- Spaces a swinging aluminium plate off a fixed aluminium plate, and is the surface that it slides on.
- It sits on the fixed plate round a shoulder screw of 8 mm diameter, whose shoulder is 12 mm long.
- The swinging plate is 9 mm thick. At its pivot, a flange already holds it 2.9 mm off the fixed plate; it must stay parallel, with about 0.1 mm of end play under the screw's head.
- The screw passes through a slot in the swinging plate, up to 8.6 mm wide. The plate slides by as much as 7.4 mm, rarely at full stroke but with constant small movements.
- Pressing force up to about 200 N.
- Grit and damp; nobody will oil it.
- 360 a year.

Two aluminium plates rubbing together dry would gall, so the piece between them is phosphor bronze, turned from bar and parted off.

Its thickness is 2.9 mm, equal to the flange at the pivot. That keeps the plate parallel, and 12 − 2.9 − 9 leaves the 0.1 mm of end play.

The bore is 8.2 mm, free on the 8 mm shoulder. The outside is 16 mm: across a slot 8.6 mm wide, that leaves a land of 3.7 mm on each side for the plate to ride on. A washer little wider than the slot would dig into its edges. The full face is about 150 mm², and the slot leaves roughly half of it in contact, so 200 N presses with about 3 MPa.

The model, in CadQuery:

```python
"""Thrust washer."""

import cadquery as cq

THRUST_T = 2.9
BUSH_FLANGE = 16
PIVOT_D = 8

result = (
    cq.Workplane("XY")
    .circle(BUSH_FLANGE / 2)
    .circle((PIVOT_D + 0.2) / 2)
    .extrude(THRUST_T)
)
```
